We need the front half of a toy robot's pelvis cover, 100,000 a year; it hides the hip mechanism, carries none of the robot's weight and has to stand a child's grip. From the hip axis at the robot's middle, two 2.6 mm screws arrive from behind, 6 mm to each side and 12 mm up, through a hip frame whose front face lies 6.5 mm forward, and they reach 5.3 mm beyond it; the back half meets this one in the plane of the hip axis, with a rebate 1.35 mm deep and 1.1 mm wide in its rim. Above, a loose waist band has its lower edge 18.5 mm up, 25.5 mm forward and 34 mm to each side, and needs holding from below, while the thighs begin 21.2 mm from the middle, swing ±12° and sweep 18.5 mm from the axis in front.

This is a visible shell with little load, so ABS moulded with a 2 mm wall will do, drafted from the seam.

Two bosses run from the front wall back to the hip frame, and the screws pull frame and both halves together. Because they come from behind, the front shows no screw heads. A tongue 1.2 mm high on the rim enters the back half's rebate.

The rim at the top surrounds the waist band with 0.2 mm of room. Two ribs, 13 mm to each side, end 0.12 mm under the band's edge and keep it from dropping, with no fastening of its own.

The leg openings slant upward and outward. Above them, the shell is relieved round the hip axis, first by a cone, 16 mm in radius at 20.8 mm from the middle, and from 25 mm outward to 18.8 mm, which leaves the thighs 0.3 mm at the closest point.

A plain relief of 18.8 mm all the way would cut too deep beside the leg openings: near hip height the shell's outer face is only about 18.6 mm forward at the opening's edge, so the 2 mm wall would run out to nothing there, a knife edge that can break or cut a child's finger. The cone leaves about 0.8 mm of wall at the thinnest, and the thighs still clear it by 0.3 mm, as their inner edges are bevelled: they stand 15 mm forward at 21.2 mm from the middle and 18 mm at 24.4 mm.

CAD program (build123d, mm):

```python
"""Pelvis front. x is the robot's left, -y its front; z is the height above the floor, and the hip axis lies at y = 0, z = 113."""

import math
from functools import cache
from build123d import *

def ring(z, half, y0, y1, *more):
    """A row of a skin that is symmetric in x."""
    return (z, -half, half, y0, y1, *more)


WALL = 2.0
RIB = 1.4
DRAFT, CORE_DRAFT = 1.5, 0.6  # outer faces, which lean from each seam; ribs, bosses and bores
LEAN = math.tan(math.radians(CORE_DRAFT))
LIP = 1.2  # height of the step that sets two shells to each other
PILOT = 2.15
CLEAR = 2.9
BOSS = 5.4
WELL, WELL_TUBE, WELL_FLOOR = 5.4, 7.8, 1.2
HIP_Z = 113
THIGH_X = 36.7
THIGH_W = 15.5
PELVIS = (ring(102.5, 7, -5, 5), ring(102.5, 22, -19, 22.5, 9), ring(123, 36.5, -28.5, 26.5, 11, 0, 3), ring(141, 37, -28.5, 26, 2.5, 0, 6.5),
          ring(141, 28, -18, 17, 0, 0, 6.5), ring(141, 8, -5, 5))
PELVIS_N, THIGH_SWING = (3.2, 3.2, 2.7, 2.7), {-1: 37.6, 1: 41}
SWING_CONE = (16, 25)  # the front relief's radius at its inner end, and the x from which it has its full size
LEG_OPENING = ((18.5, 95), (18.5, 107), (32.5, 129.6), (45, 130.6), (45, 95))
PELVIS_SCREWS, PELVIS_SEAT = ((-6, 125), (6, 125)), -5
LEAD_NOTCH = (5, 131.3, 134.8)  # half width, bottom and top of a notch for the motor leads, in the back half only
WAIST = (ring(131.5, 34, -25.5, 23.5, 0), ring(135.5, 33.6, -25, 23, 1.5), ring(141.5, 31, -21, 22, 2.5), ring(153, 30.6, -20.6, 21.6))
WAIST_N = (3.2, 3.2, 2.7, 2.7)
FRAME_W = THIGH_X - THIGH_W - 0.2
FRAME_T = 1.5
CUT = Mode.SUBTRACT


def lerp(a, b, t):
    return tuple(p + (q - p) * t for p, q in zip(a, b))


def mitres(rows):
    """For each row, how far its height and its four sides move when the surface sinks by 1."""
    out = []
    for k in range(len(rows)):
        spans = [(rows[i], rows[i + 1]) for i in (k - 1, k) if 0 <= i < len(rows) - 1]
        normals = []
        for s, sign in ((1, -1), (2, 1), (3, -1), (4, 1)):
            n = [Vector(b[0] - a[0], -sign * (b[s] - a[s])).normalized() for a, b in spans]
            normals.append(((n[0] + n[-1]) / (1 + n[0].dot(n[-1])), sign))
        is_open = len(spans) == 1 and spans[0][0][0] != spans[0][1][0]
        dz = 0 if is_open else -sum(m.Y for m, _ in normals) / 4
        out.append((dz, *(sign * (-(m.dot(m) + m.Y * dz) / m.X if m.X > 0.3 else -m.X) for m, sign in normals)))
    return out


def bands(rows, wall):
    """The rows, sunk by wall, as straight runs (two rows) and blends (three)."""
    rows = [(*r, 0, 0, 0)[:8] for r in rows]
    moves = mitres(rows)
    rows = [(*(v + wall * m for v, m in zip(r, move)), max(r[5] - wall * abs(move[0]), 0.4 * r[5]), *r[6:], *move) for r, move in zip(rows, moves)]
    for end, near in ((0, 1), (-1, -2)):
        if wall > 0 and not moves[end][0]:
            rows[end] = (*lerp(rows[end], rows[near], -0.5 / abs(rows[end][0] - rows[near][0]))[:5], *rows[end][5:])
    out, last = [], None
    for a, b in zip(rows, rows[1:]):
        length = math.hypot(b[0] - a[0], sum(abs(b[s] - a[s]) for s in range(1, 5)) / 4)
        s, t = a[5] / length, b[5] / length
        p, q = (lerp(a, b, s), lerp(a, b, 1 - t)) if s + t < 0.9 or not s * t else (lerp(a, b, s / (s + t)),) * 2
        if s + t >= 0.9 and not s * t:
            p = q = b if s else a
        out += [(last, a, p)] * bool(s) + [(p, q)] * (p != q)
        last = q
    return out


def skin(rows, n, wall=0.0, split=None, side=0, at=Plane.XY, spread=1.0):
    """A smooth solid lofted along z through rounded sections. n: 2 is an ellipse, 6 nearly square; one for each quarter if they differ.
    wall: the room inside. split: "x" or "y", the pull of its mould, which gives draft; side: only that half. spread: how far a row's drop reaches into the corners."""
    lean = math.tan(math.radians(DRAFT)) if split else 0

    def quarter(r, sx, sy, power):
        diagonal = 2 ** (-1 / power)
        m = min(1, 0.776 + 1.45 * (diagonal - 0.707))
        k = (16 * diagonal - 5 - 6 * m) / 4
        cx, cy = (r[1] + r[2]) / 2 * (split != "x"), (r[3] + r[4]) / 2 * (split != "y")
        points = []
        for u, v, drop in ((1, 0, 0), (1, k, 0), (m, m, spread), (k, 1, 1), (0, 1, 1)):
            x, y = cx + (r[1 + (sx > 0)] - cx) * u, cy + (r[3 + (sy > 0)] - cy) * v
            deep = lean * abs(x if split == "x" else y)
            x, y = x + deep * r[9 + (sx > 0)] * u * (split == "y"), y + deep * r[11 + (sy > 0)] * v * (split == "x")
            points.append(at.from_local_coords((x, y, r[0] + deep * r[8] + r[6] * y - r[7] * drop)))
        return points

    runs = bands(rows, wall)
    quarters = [(*way, power) for way, power in zip(((1, 1), (-1, 1), (-1, -1), (1, -1)), n if isinstance(n, tuple) else (n,) * 4) if side in (0, way[split == "y"])]
    faces = [Face.make_bezier_surface([quarter(r, *q) for r in run]) for q in quarters for run in runs]
    tip = 0 if split == "y" else -1
    seam = [Edge.make_bezier(*(quarter(r, *q)[tip] for r in run)) for q in quarters for run in runs] if side else []
    for end in (runs[0][0], runs[-1][-1]):
        for group in ([q for q in quarters if q[split == "y"] == s] for s in (1, -1)) if split and end[8] or side else (quarters,):
            curves = [quarter(end, *q) for q in group]
            across = [Edge.make_line(curves[0][tip], curves[1][tip])] if len(group) == 2 else []
            faces += [Face(Wire([*(Edge.make_bezier(*c) for c in curves), *across]))] if group else []
            seam += across
    return Solid(Shell(faces + ([Face(Wire(seam))] if side else [])))


def point(axis, t, u, v):
    """t along the axis; u and v are the other two of x, y and z, in that order."""
    return Vector(*{"x": (t, u, v), "y": (u, t, v), "z": (u, v, t)}[axis])


def rod(axis, d, start, end, at=(0, 0), draft=0.0):
    """A round bar, d across at start, that grows by draft toward end."""
    plane, length = Plane(point(axis, start, *at), z_dir=point(axis, end - start, 0, 0)), abs(end - start)
    return Solid.make_cone(d / 2, d / 2 + length * math.tan(math.radians(draft)), length, plane) if draft else Solid.make_cylinder(d / 2, length, plane)


def outline(axis, t, corners, grow=0.0, r=0.0):
    """A polygon across the axis, grown all round, with corners of radius r."""
    corners = [Vector(*c) for c in corners]
    turn = math.copysign(1, sum(a.cross(b).Z for a, b in zip(corners, corners[1:] + corners[:1])))
    marks = []
    for a, b, c in zip(corners[-1:] + corners, corners, corners[1:] + corners[:1]):
        p, q = (b - a).normalized(), (c - b).normalized()
        b = b + Vector(p.Y + q.Y, -p.X - q.X) * (turn * grow / (1 + p.dot(q)))
        radius, half = r + grow * turn * math.copysign(1, p.cross(q).Z), math.radians(p.get_angle(q) / 2)
        back = radius * math.tan(half)
        marks.append([point(axis, t, m.X, m.Y) for m in ((b - p * back, b + (q - p).normalized() * (radius / math.cos(half) - radius), b + q * back) if r else (b,))])
    return Wire([e for m, following in zip(marks, marks[1:] + marks[:1]) for e in [Edge.make_three_point_arc(*m) for _ in m[2:]] + [Edge.make_line(m[-1], following[0])]])


def prism(axis, corners, start, end, draft=0.0, r=0.0, grow=0.0):
    """A polygon drawn from start to end; it grows by draft on the way."""
    first = outline(axis, start, corners, grow, r)
    if not draft:
        return Solid.extrude(Face(first), point(axis, end - start, 0, 0))
    return Solid.make_loft([first, outline(axis, end, corners, grow + abs(end - start) * math.tan(math.radians(draft)), r)], ruled=True)


def slab(axis, u, v, start, end, draft=0.0, r=0.0):
    """A box, u[0] to u[1] by v[0] to v[1] at start."""
    return prism(axis, ((u[0], v[0]), (u[1], v[0]), (u[1], v[1]), (u[0], v[1])), start, end, draft, r)


def turned(axis, profile, at=(0, 0)):
    """A profile of (radius, place along the axis), turned about the axis."""
    face = Face(Wire.make_polygon([point(axis, t, at[0], at[1] + r) for r, t in profile]))
    return Solid.revolve(face, 360, Axis(point(axis, 0, *at), point(axis, 1, 0, 0)))


def both(size):
    return (-size, size)


def bosses(axis, places, seat, root, inside=None, d=BOSS, pilot=PILOT):
    """Cored bosses for thread-forming screws, from their seat back into the wall."""
    lead, taper = math.copysign(0.4, root - seat), abs(root - seat) * LEAN
    made = [turned(axis, ((pilot / 2 + 0.3, seat), (d / 2, seat), (d / 2 + taper, root), (pilot / 2 - taper, root), (pilot / 2, seat + lead)), p) for p in places]
    return [s for b in made for s in (b & inside).solids()] if inside else made


def well_tubes(axis, places, seat, mouth, inside, socket=0.8):
    """Tubes that sink screw heads into a shell, down to the seat on the other shell's boss, whose tip they take in a socket."""
    tip, r = seat - math.copysign(socket, mouth - seat), WELL_TUBE / 2
    end = ((BOSS / 2 + 0.06, seat), (BOSS / 2 + 0.2, tip)) if socket else ()
    return [s for p in places for s in (turned(axis, ((0, seat), *end, (r, tip), (r + abs(mouth - tip) * LEAN, mouth), (0, mouth)), p) & inside).solids()]


def well_bores(axis, places, seat, mouth, more=0.0):
    way, top = math.copysign(1, mouth - seat), WELL / 2 + more + abs(mouth - seat) * LEAN
    floor = seat + way * (WELL_FLOOR - more)
    hole = () if more else ((0, seat - way * 0.01), (CLEAR / 2, seat - way * 0.01))
    return [turned(axis, (*hole, (0 if more else CLEAR / 2, floor), (WELL / 2 + more, floor), (top, mouth), (0, mouth)), p) for p in places]


def lip(body, axis, side, raised):
    """The step along a shell's rim: the tongue that stands out of one half, or the rebate that takes it. body(wall) is that half's skin."""
    def rim(wall):
        return (body(wall) & Face.make_rect(900, 900, Plane(point(axis, side * 0.01, 0, 0), z_dir=point(axis, 1, 0, 0)))).faces()[0]
    if raised:
        return Solid.extrude(Face(rim(1.01).outer_wire(), [rim(WALL - 0.07).outer_wire()]), point(axis, -side * LIP, 0, 0))
    return Solid.extrude(rim(0.92).translate(point(axis, -side, 0, 0)), point(axis, side * (LIP + 1.15), 0, 0))


@cache
def waist_skin(wall=0.0):
    return skin(WAIST, WAIST_N, wall)


@cache
def pelvis_skin(side, wall=0.0):
    return skin(PELVIS, PELVIS_N, wall, "y", side, spread=0.3)


def thigh_room(side, s):
    """What a thigh sweeps, with play. In front it starts as a cone, like the thigh's bevelled edge, so that the shell keeps a wall beside the leg opening."""
    start, full = FRAME_W - 0.2, THIGH_SWING[side] / 2
    if side > 0:
        return rod("x", 2 * full, s * start, s * 45, (0, HIP_Z))
    return turned("x", [(r, s * x) for r, x in ((0, start), (SWING_CONE[0], start), (full, SWING_CONE[1]), (full, 45), (0, 45))], (0, HIP_Z))


def pelvis_openings(side):
    swing = [thigh_room(side, s) & slab("y", both(50), (90, LEG_OPENING[2][1] - 0.5), 0, side * 30, -1) for s in (1, -1)]
    return [waist_skin(-0.2), *swing, *(prism("y", [(s * x, z) for x, z in LEG_OPENING], 0, side * 35, -1) for s in (1, -1)),
            *[slab("y", both(LEAD_NOTCH[0]), (LEAD_NOTCH[1], 140), 35, 15, 3)] * (side > 0)]


def pelvis_half(side):
    inside = pelvis_skin(side, 1.3)
    with BuildPart() as part:
        add(pelvis_skin(side))
        add(pelvis_skin(side, WALL), mode=CUT)
        add(lip(lambda wall: pelvis_skin(0, wall), "y", side, side < 0), mode=Mode.ADD if side < 0 else CUT)
        add([pelvis_openings(side)[0], *pelvis_openings(1)[1:], *pelvis_openings(-1)[1:]], mode=CUT)
        add([slab("y", (x - RIB / 2, x + RIB / 2), (126.5, WAIST[0][0] - 0.2), side * 17, side * 32, CORE_DRAFT) & inside for x in both(13)])  # ribs under the waist band
        if side < 0:
            add(bosses("y", PELVIS_SCREWS, PELVIS_SEAT - FRAME_T, -30, inside))
        else:
            add(well_tubes("y", PELVIS_SCREWS, PELVIS_SEAT, 30, pelvis_skin(0, 1.3), 0))
            add(well_bores("y", PELVIS_SCREWS, PELVIS_SEAT, 30), mode=CUT)
    return part.part


@cache
def make_pelvis_front():
    return pelvis_half(-1)


result = make_pelvis_front()
```
